Belts and plugs in a robot's wrist lie in shallow recesses on two opposite sides, and each side needs a lid that a fitter can take off. Both rims have the same outline: arcs of radius 75 about (0, 0) and 62 about (204, 0), joined by straight lines. M4 threads stand at (−67, 0), (0, ±67), (204, ±54) and (258, 0). Pulleys and a plug holder rise up to 5 mm above the rim. A foam gasket, 1.5 mm thick, lies on the rim and seals best at 1 mm. The lid moves with the arm, so it should be light, and it keeps out solid objects of 1 mm and more (IP40). With two on each arm, 2,000 are needed a year.

The outline and the screws are symmetrical about the long axis, so one lid fits both sides. At 2,000 a year one simple mould pays, and ABS gives a light, tough shell that needs no paint.

The lid is 10 mm high with a 3 mm wall. With 1 mm of gasket that leaves 8 mm above the rim, 3 more than the pulleys need. Sides have 3° of draft and the outer edge a 4 mm radius. There are no undercuts, so the mould parts at the rim.

Each screw sits in a notch that is open to the side, on a floor 4 mm thick, and its head stays below the lid's top. Under each floor a collar stands out by 1 mm and passes through the gasket to the metal. The collar takes the screw's force, so at the screws the foam is squeezed to 1 mm and no further, as long as the collar holds. Its end is a ring of 27 mm², and ABS yields at about 40 MPa, so it bears about 1.1 kN, which an M4 screw reaches at roughly 0.9 N m. The fitter therefore tightens by only 0.5 N m beyond what it takes to turn the screw in: that gives 0.6 kN, or 23 MPa.

The part in FreeCAD (millimetres):

```python
"""Wrist cover. z = 0 is its lower edge, 1 mm above the metal rim; the collars reach down to the rim."""

import math
import FreeCAD as App
import Part
from FreeCAD import Vector


def polar(r, angle):
    return r * math.cos(math.radians(angle)), r * math.sin(math.radians(angle))


CLEAR = {3: 3.4, 4: 4.5, 5: 5.5, 6: 6.6, 8: 9, 10: 11, 12: 13.5}
FOAM_SET = 1
COVER_COLLAR = 1.5
COVER_WALL = 3
CHEEK = [(0, 0, 75), (204, 0, 62)]
WRIST_COVER_SPOTS, WRIST_COVER_HIGH = [(-67, 0), (0, -67), (204, -54), (258, 0), (204, 54), (0, 67)], 10
EDGE, SCREW, NOTCH, SEAT = 4, 4, 6, 4


def outline(circles, grow=0, z=0):
    """The outline drawn anticlockwise round circles (x, y, radius), at height z."""
    circles = [(Vector(x, y, z), r + grow) for x, y, r in circles]
    leaves = [math.degrees(math.atan2((q - p).y, (q - p).x) - math.acos((r - s) / (q - p).Length)) for (p, r), (q, s) in zip(circles, circles[1:] + circles[:1])]
    arcs = []
    for k, (centre, r) in enumerate(circles):
        sweep_angle = (leaves[k] - leaves[k - 1]) % 360
        arcs.append([centre + Vector(*polar(r, leaves[k - 1] + share * sweep_angle), 0) for share in (0, 0.5, 1)])
    edges = []
    for a, b in zip(arcs, arcs[1:] + arcs[:1]):
        edges += [Part.Arc(*a).toShape(), Part.LineSegment(a[-1], b[0]).toShape()]
    return Part.Wire(edges)


def pad(circles, start, end, grow=0, draft=0, edge=0):
    """A solid between two heights; it narrows by the draft, and its far edge is rounded."""
    inset = abs(end - start) * math.tan(math.radians(draft))
    solid = Part.makeLoft([outline(circles, grow, start), outline(circles, grow - inset, end)], True, True)
    if edge:
        solid = solid.makeFillet(edge, [e for e in solid.Edges if abs(e.CenterOfMass.z - end) < 1e-4])
    return solid


def cover_notches():
    """The notches that run out from each screw to the rim."""
    rim, notches = outline(CHEEK), []
    for spot in WRIST_COVER_SPOTS:
        centre = Vector(*spot, 0)
        nearest = rim.distToShape(Part.Vertex(centre))[1][0][0]
        out = centre + (nearest - centre).normalize() * 20
        notches.append([(*spot, NOTCH), (out.x, out.y, NOTCH + 5)])
    return notches


def cover_body(wall=0):
    """The outside of a cover, or with a wall the room under it."""
    body = pad(CHEEK, 0, WRIST_COVER_HIGH - wall, grow=-wall, draft=3, edge=EDGE - wall)
    for notch in cover_notches():
        body = body.cut(pad(notch, WRIST_COVER_HIGH + 1, -1 if wall else SEAT, grow=wall, draft=2))
    return body


shell = cover_body().cut(cover_body(COVER_WALL))

collar = CLEAR[SCREW] / 2 + COVER_COLLAR
for spot in WRIST_COVER_SPOTS:
    shell = shell.fuse(Part.makeCone(collar, collar - FOAM_SET * math.tan(math.radians(3)), FOAM_SET, Vector(*spot, 0), Vector(0, 0, -1)))
for spot in WRIST_COVER_SPOTS:
    shell = shell.cut(Part.makeCylinder(CLEAR[SCREW] / 2, SEAT + FOAM_SET, Vector(*spot, -FOAM_SET)))

result = shell.removeSplitter()
Part.show(result)
```
